- Rain cap over the handle of a transformer's tap switch. It must also show a wrong setting: it may close only when the handle is down in one of its notches.
- Datum: the tank cover's top, on the handle's axis.
- It screws onto a plastic ring with an M42 × 2 outside thread from 11 to 24 mm, and comes to rest on the ring's shoulder at 10 mm.
- Handle inside: 38.6 mm over its corners, with its top at 48 mm when down. Midway between notches it stands 6 mm higher, on solid support. Its hub is a tube there, 19 to 24 mm across.
- Turned by hand, also with gloves, with about 1 N m.
- Sun, rain, -25 to 40 °C.
- 1,000 transformers a year, one cap on each.

Two jobs, keeping rain out and checking the handle, go into one moulding of glass-filled polyamide, which does not rust.

- **Collar under the roof.** It is 23 mm outside, 1.2 mm thick at its foot, and ends at 48.8 mm. A handle in its notch stays 0.8 mm below it. One left midway between notches stands at 54 mm and holds the cap 5 mm open, which is plain to see; on the ramp beside a notch it holds the cap open by less. If someone forces the cap with 1 N m, the thread pushes with about 1,000 / (0.2 × 42) = 120 N, only 1.5 MPa in the collar.
- **Thread crests at 39.8 mm.** They pass the handle's 38.6 mm with 0.6 mm on each side.
- **Four ribs out to 60 mm across.** At that width 1 N m takes two fingers 17 N each, against 21 N on the bare 48 mm wall.
- **Widest at the brim, 36 mm up.** The outside leans inward above and below it, so the mould parts there. Collar and thread share one axis, so one core unscrews from both. Its nose must also pass the thread's crests, so the room steps in to 39.6 mm above the thread, from 26 mm up, and narrows to 39.4 mm at the dome as draft. A room as wide as the thread's 42 mm would trap the core by 1.1 mm on each side. The narrower one still clears the handle by 0.4 mm on each side, and makes the wall there 4 to 4.2 mm thick.
- **Wall 2.6 to 4.2 mm, roof 3 mm.** The dome thins to 2.1 mm round the foot of its raised crown.

The part in CadQuery (millimetres):

```python
"""Tap cap. Keeps rain off the handle; four ribs give the fingers a hold. The collar under its roof lets it shut only on a handle that is down in a notch."""

import math
import cadquery as cq

DRAFT = 1  # mouldings, degrees
ROOT_R = 1  # and their usual inside radius
HANDLE_HUB_D = 24
INDEX_H = 10
INDEX_TOP = 24
HANDLE_TOP = 48
CAP_D = 48
CAP_RIB_D = 60
CAP_BRIM_Z = 36
CAP_TOP = 68
CAP_COLLAR_Z, CAP_COLLAR_T = HANDLE_TOP + 0.8, 1.2
CAP_THREAD = 42


def outline(points, plane="XZ"):
    """A closed sketch through the points; a third number rounds that corner."""
    corners = [point[:2] for point in points]
    sketch = cq.Sketch().polygon(corners + corners[:1])
    for u, v, *radius in points:
        if radius:
            corner = cq.selectors.NearestToPointSelector((u, v, 0))
            sketch = sketch.reset().vertices(corner).fillet(radius[0])
    return cq.Workplane(plane).placeSketch(sketch.reset())


def turned(points):
    """The outline revolved about the cap's axis."""
    return outline(points).revolve(360, (0, 0, 0), (0, 1, 0))


def lean(height):
    """What the draft takes off a moulded wall of that height."""
    return height * math.tan(math.radians(DRAFT))


r, thread, reach, crown, dome_z, wall = CAP_D / 2, CAP_THREAD / 2, CAP_RIB_D / 2, 13, 54, 3
roof, foot, top = CAP_TOP - wall, wall / 2, wall / 2 - lean(CAP_TOP - CAP_BRIM_Z)
collar, flare = HANDLE_HUB_D / 2 - 0.5, lean(roof - CAP_COLLAR_Z)

rib = outline(
    [(0, CAP_BRIM_Z), (reach, CAP_BRIM_Z), (reach - 1, dome_z, 24), (crown - 3, CAP_TOP), (0, CAP_TOP)]
).extrude(wall, both=True)
rib = rib.intersect(
    outline(
        [(-foot, CAP_BRIM_Z), (foot, CAP_BRIM_Z), (top, CAP_TOP), (-top, CAP_TOP)], "YZ"
    ).extrude(CAP_RIB_D, both=True)
)

dome = turned(
    [(0, CAP_BRIM_Z), (r, CAP_BRIM_Z), (r - lean(dome_z - CAP_BRIM_Z), dome_z, 18), (crown - 5, CAP_TOP), (0, CAP_TOP)]
)
piece = dome
for angle in (0, 90, 180, 270):
    piece = piece.union(rib.rotate((0, 0, 0), (0, 0, 1), angle))

# the roots of the ribs: the rising edges that lie on the dome
piece = (
    piece.edges()
    .filter(lambda e: e.BoundingBox().zlen > 0.1 and dome.val().distance(e) < 0.01)
    .fillet(ROOT_R)
)

piece = piece.union(
    turned([(0, INDEX_H), (r - lean(CAP_BRIM_Z - INDEX_H), INDEX_H), (r, CAP_BRIM_Z), (0, CAP_BRIM_Z)])
)
piece = piece.union(
    turned([(0, roof - wall), (crown + 1, roof - wall), (crown - 0.5, CAP_TOP, 1), (0, CAP_TOP)])
)
piece = piece.cut(
    turned(
        [
            (0, INDEX_H),
            (thread + ROOT_R, INDEX_H),
            (thread, INDEX_H + ROOT_R),
            (thread, INDEX_TOP + 2),
            # narrower than the thread's crests, so that the core can unscrew
            (thread - 1.2, INDEX_TOP + 2),
            (thread - 1.3, dome_z - 1, 15),
            (crown - 4, roof, 3),
            (0, roof),
        ]
    )
)
piece = piece.union(
    turned(
        [
            (collar - CAP_COLLAR_T, CAP_COLLAR_Z),
            (collar, CAP_COLLAR_Z),
            (collar + flare, roof + 1),
            (collar - CAP_COLLAR_T - flare, roof + 1),
        ]
    )
)

result = piece
```
